The body-side half of a toy robot's right forearm closes the elbow and wrist. Seen from the elbow's centre, the outer half meets it 1.4 mm outward and sends inward two posts bored for 1.7 x 5 mm tapping screws, a 3.4 mm elbow pivot ending 2.9 mm inward and a 3.4 mm boss 7.4 mm below ending 1.2 mm inward; on the pivot are the upper arm's eye, 2.8 mm thick and 6.6 mm across, and a 3.5 x 1.5 mm rubber ring to be squeezed to 1.2 mm. The upper arm's 4.6 mm rod must swing past the front through 90°, and the eye's tail, 2.2 mm wide and reaching 5 mm, has to stop here when the arm is straight, against 0.45 N m; the fist's peg, 4.5 mm with a 6.6 mm head that squeezes a 4.5 x 1.5 mm rubber ring to 1.15 mm, turns in the wrist end 12.6 mm below and may be pulled with 90 N for ten seconds. Yearly need: 100,000.

The rod's swing shapes this half. A full shell would block it, so the cuff ends below the elbow in front and about level with it behind, and only a round knuckle about 8 mm across covers the pivot. A tie 5.4 mm wide joins the knuckle to the cuff.

The knuckle's face lies 2.6 mm inward, 1.2 mm from the eye, which squeezes the ring by a fifth. A screw through the knuckle into the pivot holds that gap, and another closes the wrist. Both heads sit in wells on this side, which faces the body.

For the stop, a block inside the cuff lies flat against the eye's tail. A 0.45 N m twist puts about 108 N on 4.7 mm², or 23 MPa, which ABS takes.

The knuckle's tie has to take its share of that twist. The stop is pushed 4.2 mm below the elbow and the wrist's screw sits 7.4 mm below, so 108 x 3.2 / 7.4, or about 47 N, reaches the pivot through the tie. Cut off along the cuff's sloping end, it would meet the knuckle over only 4.5 x 1.1 mm. At a lever of 3.6 mm the load would bend that neck's section modulus of 1.9 mm³ with about 90 MPa, twice what ABS bears. So the tie runs up uncut to 2.3 mm below the elbow's centre, 5.4 mm wide and 2.6 mm thick at its middle. Its section modulus is about 11.6 mm³, which even at a lever of 4 mm keeps the stress to about 16 MPa, and it still clears the rod.

The wall is 1.2 mm, and the wrist end has half of a 4.7 mm bore with room above it for the peg's head and its ring. The stop and the lower front make the piece handed, so the left arm needs its mirror image.

The part in CadQuery (millimetres):

```python
"""Forearm inner right."""

import math
import cadquery as cq

LIMB_WALL = 1.2
DRAFT, PIN_DRAFT = 1.0, 0.6  # degrees
PLAY, BOND = 0.1, 0.05  # a side, between loose and between bonded pieces
RING_GAP = 1.2
FIRM_GAP = 1.15
LIMB_GROOVE_W = 0.4
LIMB_GROOVE_DEPTH = 0.3
SMALL_D = 1.7
SMALL_BOSS = 3.5
SMALL_WELL = 3.5
EYE_D, EYE_T, EYE_TAIL = 6.6, 2.8, (2.2, 5)  # width and reach of the tail that stops the straight arm
FOREARM = [(-12.6, 7.2), (-8, 8.1), (-3, 8.2), (3, 7.7), (8, 5.5), (11.2, 3.1), (12.8, 1.2)]  # z, half width
FOREARM_SEAM, FOREARM_IN = 1.4, 6.6  # the seam's x, and the inner half's height
GUARD_STEP = -2
CUFF_FACET, CUFF_LINE = [(5.8, -12.6), (8.5, -8)], [(4.6, -11.3), (9, -6.8)]  # y, z
KNUCKLE = [(-3.2, 4.1), (-4.7, 3.4), (-5.2, 2.5)]  # x, radius
KNUCKLE_TIE, KNUCKLE_TIE_Z = (5.4, 2.6), -3.6
ELBOW_SEAT, WRIST_SCREW_SEAT = -3.7, -2.4
WRIST_SCREW_Z = -7.4
ELBOW_SPIGOT = 0.3
WRIST_PEG = 4.5
WRIST_HEAD = 6.6
WRIST_HEAD_T = 1
WRIST_POCKET, WRIST_RAMP = 8, (1.2, 0.4)  # room for the ring; length and rise of its lead-in


def slope(degrees):
    return math.tan(math.radians(degrees))


def mirrored(half):
    """An outline or line that is symmetric about x = 0, from its right half."""
    return [(-x, y) for x, y in reversed(half) if x] + list(half)


def outline(points, x=0.0, grow=0.0):
    """A closed polygon of (y, z) points at x, grown all round."""
    sketch = cq.Workplane("YZ", origin=(x, 0, 0)).polyline(points).close()
    return (sketch.offset2D(grow, "intersection") if grow else sketch).val()


def prism(wire, way):
    """A straight or slanting extrusion."""
    return cq.Workplane(obj=cq.Solid.extrudeLinear(cq.Face.makeFromWires(wire), cq.Vector(*way)))


def post(x, at, d, length):
    """A boss or core pin that starts d across at x, and widens along +x (or -x, if length is negative)."""
    wide = d / 2 + abs(length) * slope(PIN_DRAFT)
    way = cq.Vector(math.copysign(1, length), 0, 0)
    return cq.Workplane(obj=cq.Solid.makeCone(d / 2, wide, abs(length), cq.Vector(x, *at), way))


def block(x, at, w, h, length, draft=PIN_DRAFT):
    """A rib or pocket that starts w x h at x, and widens like a post."""
    more = 2 * abs(length) * slope(draft)
    return (
        cq.Workplane("YZ", origin=(x, *at))
        .rect(w, h)
        .workplane(offset=length)
        .rect(w + more, h + more)
        .loft(ruled=True)
    )


def turned(rows, origin=(0, 0, 0), axis=(1, 0, 0)):
    """A solid of revolution about the axis, from rows of (length, radius)."""
    rows = [(rows[0][0], 0), *rows, (rows[-1][0], 0)]
    return cq.Workplane(cq.Plane(origin, axis, (0, 1, 0))).polyline(rows).close().revolve(360, (0, 0, 0), (1, 0, 0))


def spindle(rows):
    """A smooth solid through elliptic sections, from rows of (z, half axis along x, half axis along y)."""
    turns = [k * math.pi / 8 for k in range(16)]
    return cq.Workplane(obj=cq.Solid.makeLoft(
        [ring([cq.Vector(a * math.cos(t), b * math.sin(t), z) for t in turns]) for z, a, b in rows], False))


def ring(points):
    return cq.Wire.assembleEdges([cq.Edge.makeSpline(points, periodic=True, parameters=list(range(len(points) + 1)))])


WRIST_Z = FOREARM[0][0]
KNUCKLE_FACE = -EYE_T / 2 - RING_GAP


def forearm_form(inset=0.0):
    """The pointed spindle on the inner side of the seam, with the cuff's two facets."""
    wide = max(w for _, w in FOREARM)
    rows = [(z, w - inset * (1 + max(z, 0) / 30)) for z, w in FOREARM if w > 2 * inset]
    rows[0] = (rows[0][0] - 1, rows[0][1] - 0.2)
    (y0, z0), (y1, z1) = CUFF_FACET
    plan = outline(mirrored([(y0, z0), (y1 + (y1 - y0), z1 + (z1 - z0)), (y1 + (y1 - y0), 20)]), grow=-inset)
    cuff = prism(plan, (-12, 0, 12 * slope(DRAFT))).translate((2, 0, -2 * slope(DRAFT)))
    form = spindle([(z, w * (FOREARM_IN - inset) / (wide - inset), w) for z, w in rows])
    return form.intersect(cuff).translate((FOREARM_SEAM, 0, 0))


def cuff_groove():
    line = cq.Wire.makePolygon([cq.Vector(FOREARM_SEAM + 1, y, z) for y, z in mirrored(CUFF_LINE)]).fillet(1.5)
    band = line.offset2D(LIMB_GROOVE_W / 2)[0]
    return prism(band, (-10, 0, 0)).cut(forearm_form(LIMB_GROOVE_DEPTH))


def wrist_seat():
    """The bore in the cuff's end wall, and the ramp on each side of the seam that leads the ring in under the peg's head."""
    (run, rise), floor = WRIST_RAMP, WRIST_Z + LIMB_WALL
    pocket = cq.Workplane("XY", origin=(FOREARM_SEAM, 0, floor - 1)).circle(WRIST_POCKET / 2).extrude(2)
    ramp = (
        cq.Workplane("XZ")
        .polyline([(FOREARM_SEAM - 2 * run, floor + rise), (FOREARM_SEAM, floor - rise), (FOREARM_SEAM + 2 * run, floor + rise)])
        .close()
        .extrude(10, both=True)
        .intersect(pocket)
    )
    bore = cq.Workplane("XY", origin=(FOREARM_SEAM, 0, floor + 0.2)).circle(WRIST_PEG / 2 + PLAY).extrude(-10)
    return bore.union(ramp)


def cuff_end(inset=0.0):
    """The inner half ends short of the elbow: low in front, where the rod swings, and higher behind."""
    line = [(-12, GUARD_STEP), (2.5, GUARD_STEP), (5.4, 0.6), (12, 1), (12, -20), (-12, -20)]
    return prism(outline(line, FOREARM_SEAM + 1, -inset), (-12, 0, -3.6)).translate((1, 0, 0.3))


def small_well(at, seat, through):
    """A screw's well from the inner side, and its hole through the floor."""
    rows = [(seat - 10, SMALL_WELL / 2 + 10 * slope(PIN_DRAFT)), (seat, SMALL_WELL / 2), (seat, SMALL_D / 2 + PLAY), (seat + through, SMALL_D / 2 + PLAY)]
    return turned(rows, (0, *at))


def tail_sweep():
    """The room that the rod's tail swings through."""
    half, reach = EYE_TAIL[0] / 2, EYE_TAIL[1] + 0.3
    size = half + reach
    return block(-EYE_T / 2 - 2 * PLAY, ((reach - half) / 2, (half - reach) / 2), size, size, 6)


def make_forearm_inner_left():
    face, wrist_screw = KNUCKLE_FACE, (0, WRIST_SCREW_Z)
    stop_y = -EYE_TAIL[0] / 2 - BOND - 4
    wrist_room = [(0, WRIST_POCKET / 2), (FIRM_GAP - 2 * PLAY, WRIST_POCKET / 2), (FIRM_GAP + 0.3, WRIST_HEAD / 2 + 0.15), (FIRM_GAP + WRIST_HEAD_T + BOND, WRIST_HEAD / 2 + 0.15)]
    eye_room = cq.Workplane("YZ", origin=(FOREARM_SEAM, 0, 0)).circle(EYE_D / 2 + 2 * PLAY).extrude(-10)
    stop_face = block(FOREARM_SEAM, (stop_y, -EYE_D / 2 - 1), 8 + PLAY, 2, -10).cut(eye_room)
    inner_side = cq.Workplane("XY").box(30, 60, 60).translate((FOREARM_SEAM - 15, 0, 0))
    spigot = cq.Workplane("YZ", origin=(face - ELBOW_SPIGOT, 0, 0)).circle((SMALL_BOSS + PLAY) / 2).extrude(1)
    return (
        cuff_end()
        .intersect(inner_side)
        .cut(forearm_form(LIMB_WALL).intersect(cuff_end(LIMB_WALL)))
        .union(post(WRIST_SCREW_SEAT + LIMB_WALL - PLAY, wrist_screw, SMALL_WELL + 2, -10))
        .union(block(WRIST_SCREW_SEAT + 0.6, (0, WRIST_Z + 2), 2 * LIMB_WALL, 3, -10))  # ties the end wall to the screw's boss
        .union(block(FOREARM_SEAM, (stop_y, 1.4 - EYE_TAIL[1]), 8, 3, -10).intersect(cuff_end()))  # the rod's tail ends on it
        .union(block(face, (0, KNUCKLE_TIE_Z), *KNUCKLE_TIE, -10, -PIN_DRAFT))  # ties the knuckle to the cuff: runs up past the cuff's end, and narrows toward the body for draft
        .intersect(forearm_form())
        .union(turned([(face, KNUCKLE[0][1] + BOND), *KNUCKLE]))
        .cut(post(face, (0, 0), 2 * (KNUCKLE[0][1] + PLAY), 6).cut(stop_face))
        .cut(tail_sweep())
        .cut(spigot)
        .cut(turned(wrist_room, (FOREARM_SEAM, 0, WRIST_Z + LIMB_WALL + PLAY), (0, 0, 1)))
        .cut(wrist_seat())
        .cut(cuff_groove())
        .cut(small_well((0, 0), ELBOW_SEAT, 3))
        .cut(small_well(wrist_screw, WRIST_SCREW_SEAT, 2))
    )


piece = make_forearm_inner_left()

result = piece.mirror("XZ")
```
